This is the frame of a small classroom gripper, 10,000 a year; from the grip servo's upright shaft axis (x forward, heights from the plane on which the jaws' tails slide) it holds a 20 mm wide servo case, carries an 8.0 mm crank journal reaching down to -3 with a 9.3 mm shoulder at +2.2, and takes a wrist servo's 24-tooth, 5.76 mm shaft from behind at -6.7, with its M3 pan-head screw. Two jaws slide across the front, out to 31 mm each side: each has a guide face at x = 12.4, a tongue 1.3 mm deep that pulls at x = 11.0, and a hook 1.3 mm high that rises from -13.8 and pulls at x = 11.5, both pulling faces leaning back 12 degrees towards their ends. Each jaw grips with up to 15 N at x = 27, and M2.5 screws must be able to replace the wrist servo.

An inverted channel does most of this in one ABS moulding: a 3 mm plate and two walls, 20.2 mm apart for the servo. The front wall doubles as the rail. Its upper lip is 1.4 mm thick at the crest, with a 0.4 mm root radius, because the tongue pulls there in gripping; a 1.2 mm haunch backs the groove. The lower lip is 0.75 mm thick, which leaves play inside the hook. The rails run out to 32.4 mm and are open at both ends, so the jaws slide on.

A 2.1 mm pedestal lengthens the crank's bearing, bored 8.2 mm. At the rear, a boss and the wall hold 3.1 mm of spline, a 1.4 mm web and the sunk screw head in a row; a 5.9 mm hole in the front wall passes screw and driver. Bars at the rear corners carry four 2.9 mm holes. The core forms the channel, and front and rear slides form the cross holes and socket.

The part in build123d (millimetres):

```python
"""Body."""

from math import cos, radians, sin, tan
from build123d import *

DRAFT = 0.5  # degrees, on walls and bores
FREE_DRAFT = 1  # degrees, where nothing fits
PLAY = 0.2  # of pivots and guides
EDGE = 0.4  # radius of rounded edges
BLEND = 0.6  # radius of inside corners
LEAD_IN = 0.3
SEAM_WIDTH, SEAM_DEPTH = 0.25, 0.1  # of the lines and steps that the tools leave
SERVO_WIDTH = 20
SPLINE_TEETH = 24
SPLINE_MAJOR, SPLINE_MINOR = 5.76, 5.1  # the shaft's own: a socket has them at its mouth, and its draft makes a push fit, 0.05 tight at the floor
SHAFT_SCREW_HOLE = 3.2  # for a servo's M2.6 or M3 shaft screw
SCREW_HEAD, SCREW_HEAD_HEIGHT = 5.6, 2.4  # of the larger one, an ISO 7045 M3 pan head
WIDTH = 65
PLATE = 3
FRONT, REAR = 12.4, -12  # outer faces of the two walls
CHANNEL = SERVO_WIDTH + PLAY
FRONT_DEPTH, REAR_DEPTH = 13.8, 13.2
UPPER_LIP, LOWER_LIP = 1.4, 0.75  # the rails along the front wall, at their crests
LIP_HEIGHT, FLANK = 1.5, 12  # a rail thickens toward its root by this angle
RAIL_ROUND = 0.2  # at the lightly loaded corners of rails and jaws
TONGUE_ROUND, LIP_ROUND = 0.6, 0.4  # at the roots of tongue and upper lip, which carry the grip; the lip's crest follows the tongue
LIP_CHAMFER = 0.3  # on the upper lip's front edge, clear of the radius under a jaw's tail
GROOVE = 2
HAUNCH = 1.2  # radius that backs the groove, between plate and front wall
GROOVE_FLARE = 1.2  # length of the lead-in at each end
BAR_WIDTH, BAR_THICK = 6.4, 1.5
BAR_LEAN = 0.7  # degrees, of the rear face beside the land
BAR_LAND = 2.6
EAR_HOLE = 2.9  # clears M2.5
EAR_Y = (WIDTH - BAR_WIDTH) / 2
EAR_UPPER, EAR_LOWER = 3.3, -17
WRIST_Z = -6.7
WRIST_PAD, WRIST_PAD_THICK = 12, 1.1
WRIST_BOSS, WRIST_FACE = 10.2, -17
WRIST_SEAT, WRIST_SEAT_DEPTH = 8.2, 0.15
WRIST_SPLINE_DEPTH = 3.1
HEAD_SLOT, HEAD_SLOT_DEPTH = 6.4, 1.7
DRIVER_HOLE = SCREW_HEAD + 0.3  # passes the wrist screw, and goes on as the counterbore for its head
HEAD_SEAT = -CHANNEL / 2 - SCREW_HEAD_HEIGHT  # the head lies flush with the channel, clear of the grip servo
END_SEAM_Z = -0.5
WALL_SEAM = [(21.2, END_SEAM_Z), (10.2, WRIST_Z)]  # (y, z): on both walls the seam drops to the wrist axis
PEDESTAL, PEDESTAL_HEIGHT, PEDESTAL_BACK, PEDESTAL_CORNER = 10.2, 2.1, -5.8, 2.3  # carries the crank's hub
HUB_HOLE = 8.2  # at the top
STANDING = (Align.CENTER, Align.CENTER, Align.MIN)


def lean(length, angle=DRAFT):
    return length * tan(radians(angle))


def polar(radius, angle):
    return radius * cos(radians(angle)), radius * sin(radians(angle))


def corner(sketch, x, y):
    """The corner of a sketch that lies nearest to a point."""
    return sketch.vertices().sort_by_distance((x, y))[0]


def spline_socket(depth):
    """What a 24-tooth servo shaft needs cut from a piece that stands on z = 0, with its lead-in."""
    pitch = 360 / SPLINE_TEETH
    tooth = [(SPLINE_MINOR, -0.1), (SPLINE_MAJOR, -0.4), (SPLINE_MAJOR + 1, 0), (SPLINE_MAJOR, 0.4), (SPLINE_MINOR, 0.1)]
    with BuildPart() as socket:
        with BuildSketch():
            Circle(SPLINE_MAJOR / 2)
            with PolarLocations(0, SPLINE_TEETH, start_angle=pitch / 2):
                Polygon(*[polar(d / 2, share * pitch) for d, share in tooth], align=None, mode=Mode.SUBTRACT)
        extrude(amount=depth, taper=DRAFT)
        Cone(SPLINE_MINOR / 2 + LEAD_IN, SPLINE_MINOR / 2 - LEAD_IN, 2 * LEAD_IN, align=STANDING)
    return socket.part


def bar_face(z):
    """x of the ears' front faces, which lean back from the rear wall above and below it."""
    return REAR - lean(max(z, -REAR_DEPTH - z, 0))


def upper_flank(z):
    """x of the face that a jaw's tongue pulls on."""
    return FRONT - UPPER_LIP - lean(-z, FLANK)


def lower_flank(z):
    """x of the face that a jaw's hook pulls on."""
    return FRONT - LOWER_LIP - lean(z + FRONT_DEPTH, FLANK)


inner, rebate = CHANNEL / 2, LIP_HEIGHT - FRONT_DEPTH
groove_back = upper_flank(0) - GROOVE
bar_back, ear_top, ear_bottom = REAR - BAR_THICK, EAR_UPPER + BAR_WIDTH, EAR_LOWER - BAR_WIDTH
with BuildPart() as bars:
    with BuildSketch(Plane.YZ.offset(REAR)):
        with Locations(*[(y, (EAR_UPPER + EAR_LOWER) / 2) for y in (-EAR_Y, EAR_Y)]):
            SlotCenterToCenter(EAR_UPPER - EAR_LOWER, BAR_WIDTH, rotation=90)
    extrude(amount=-BAR_THICK)
    with BuildSketch(Plane.XZ):
        Polygon(*[(bar_face(z), z) for z in (ear_bottom, -REAR_DEPTH, 0, ear_top)], (bar_back, ear_top), (bar_back, -EDGE),
                (bar_back + lean(-EDGE - ear_bottom, BAR_LEAN), ear_bottom), align=None)
    extrude(amount=WIDTH, both=True, mode=Mode.INTERSECT)
    # a flat land runs down each bar to its lower hole
    with BuildSketch(Plane.YZ.offset(bar_back)):
        with Locations((-EAR_Y, EAR_LOWER), (EAR_Y, EAR_LOWER)):
            Rectangle(BAR_LAND, -EAR_LOWER, align=(Align.CENTER, Align.MIN))
    extrude(amount=BAR_THICK / 2)

with BuildPart() as body:
    # the channel that the grip servo stands in, with the rebate for the jaws' hooks
    with BuildSketch(Plane.XZ) as channel:
        Polygon((REAR, 0), (REAR, -REAR_DEPTH), (-inner - lean(REAR_DEPTH - PLATE), -REAR_DEPTH), (-inner, -PLATE), (inner, -PLATE),
                (inner + lean(-rebate - PLATE), rebate), (lower_flank(rebate), rebate), (lower_flank(-FRONT_DEPTH), -FRONT_DEPTH),
                (FRONT, -FRONT_DEPTH), (FRONT, 0), align=None)
        chamfer(corner(channel, FRONT, 0), LIP_CHAMFER)
        fillet(corner(channel, -inner, -PLATE), BLEND)
        fillet(corner(channel, inner, -PLATE), HAUNCH)
        fillet([corner(channel, lower_flank(z), z) for z in (rebate, -FRONT_DEPTH)], RAIL_ROUND)
    extrude(amount=WIDTH / 2, both=True)
    fillet(body.edges().filter_by(Axis.X).group_by(Axis.Z)[-1], EDGE)
    add(bars.part)
    # draft and seam on both ends
    with BuildSketch(Plane.YZ):
        end = [(WIDTH / 2 - lean(-LIP_HEIGHT - ear_bottom), ear_bottom), (WIDTH / 2, -LIP_HEIGHT), (WIDTH / 2, END_SEAM_Z),
               (WIDTH / 2 - SEAM_DEPTH, END_SEAM_Z), (WIDTH / 2 - SEAM_DEPTH, ear_top)]
        Polygon(*end, *[(-y, z) for y, z in reversed(end)], align=None)
    extrude(amount=WIDTH, both=True, mode=Mode.INTERSECT)

    # groove for the jaws' tongues, flared where they enter
    with BuildSketch(Plane.XZ) as groove:
        flank = [(upper_flank(z), z) for z in (-LIP_HEIGHT, 0)]
        Polygon((groove_back, 1), (groove_back, -LIP_HEIGHT), *flank, (FRONT, 0), (FRONT, 1), align=None)
        for at, radius in (((groove_back, -LIP_HEIGHT), RAIL_ROUND), (flank[0], LIP_ROUND), (flank[1], TONGUE_ROUND)):
            fillet(corner(groove, *at), radius)
    extrude(amount=WIDTH, both=True, mode=Mode.SUBTRACT)
    with BuildSketch(Plane.XY):
        Polygon((groove_back, WIDTH / 2 - GROOVE_FLARE), (groove_back, WIDTH / 2), (groove_back - LEAD_IN, WIDTH / 2), align=None)
        mirror(about=Plane.XZ)
    extrude(amount=LIP_HEIGHT, dir=(0, 0, -1), mode=Mode.SUBTRACT)

    # the crank's bearing stands on a pedestal, round in front where the jaws close on it
    with BuildSketch(Plane.XY) as pedestal:
        Rectangle(-PEDESTAL_BACK, PEDESTAL, align=(Align.MAX, Align.CENTER))
        fillet(pedestal.vertices().group_by(Axis.X)[0], PEDESTAL_CORNER)
        Circle(PEDESTAL / 2)
    extrude(amount=PEDESTAL_HEIGHT, taper=FREE_DRAFT)
    fillet(body.edges(Select.LAST).group_by(Axis.Z)[0], EDGE)
    with BuildSketch(Plane.XZ):
        Polygon((0, -PLATE), (HUB_HOLE / 2 - lean(PEDESTAL_HEIGHT + PLATE - LEAD_IN), -PLATE), (HUB_HOLE / 2, PEDESTAL_HEIGHT - LEAD_IN),
                (HUB_HOLE / 2 + LEAD_IN, PEDESTAL_HEIGHT), (0, PEDESTAL_HEIGHT), align=None)
    revolve(axis=Axis.Z, mode=Mode.SUBTRACT)

    # wrist socket: pad, boss, seat, spline and the slot for the screw's head
    with BuildSketch(Plane.YZ.offset(REAR)):
        Rectangle(WRIST_PAD, REAR_DEPTH, align=(Align.CENTER, Align.MAX))
    extrude(amount=-WRIST_PAD_THICK)
    socket = Plane((WRIST_FACE, 0, WRIST_Z), x_dir=(0, 1, 0), z_dir=(1, 0, 0))
    with Locations(socket):
        Cone(WRIST_BOSS / 2 - lean(REAR - WRIST_FACE, FREE_DRAFT), WRIST_BOSS / 2, REAR - WRIST_FACE, align=STANDING)
    fillet(body.edges().filter_by(GeomType.CIRCLE).sort_by(Axis.X)[0], EDGE)
    with BuildSketch(socket):
        Circle(WRIST_SEAT / 2)
    extrude(amount=WRIST_SEAT_DEPTH, mode=Mode.SUBTRACT)
    with Locations(socket):
        add(spline_socket(WRIST_SPLINE_DEPTH), mode=Mode.SUBTRACT)
    with BuildSketch(Plane.XY.offset(-PLATE)):
        with Locations((-inner, 0)):
            Rectangle(2 * HEAD_SLOT_DEPTH, HEAD_SLOT)
    extrude(amount=PLATE - REAR_DEPTH, taper=-DRAFT, mode=Mode.SUBTRACT)
    with BuildSketch(socket):
        Circle(SHAFT_SCREW_HOLE / 2)
    extrude(amount=-WRIST_FACE, mode=Mode.SUBTRACT)

    # screw and screwdriver come through the front wall, and the head sinks into the rear one
    with BuildSketch(socket.offset(HEAD_SEAT - WRIST_FACE)):
        Circle(DRIVER_HOLE / 2)
    extrude(amount=FRONT - HEAD_SEAT, mode=Mode.SUBTRACT)

    # the seam across front wall, rear wall and wrist pad
    for x, way, line in ((FRONT, -1, [*WALL_SEAM, (0, WRIST_Z)]), (REAR, 1, [(WIDTH / 2 - BAR_WIDTH, END_SEAM_Z), *WALL_SEAM, (WRIST_PAD / 2, WRIST_Z)]),
                         (REAR - WRIST_PAD_THICK, 1, [(WRIST_PAD / 2, WRIST_Z), (WRIST_BOSS / 2, WRIST_Z)])):
        with BuildSketch(Plane.YZ.offset(x)):
            Polygon(*line, *[(y, z - SEAM_WIDTH) for y, z in reversed(line)], align=None)
            mirror(about=Plane.YZ)
        extrude(amount=SEAM_DEPTH, dir=(way, 0, 0), mode=Mode.SUBTRACT)

    with BuildSketch(Plane.YZ.offset(REAR)):
        with Locations(*[(y, z) for y in (-EAR_Y, EAR_Y) for z in (EAR_UPPER, EAR_LOWER)]):
            Circle(EAR_HOLE / 2)
    extrude(amount=-BAR_THICK, mode=Mode.SUBTRACT)

result = body.part
```
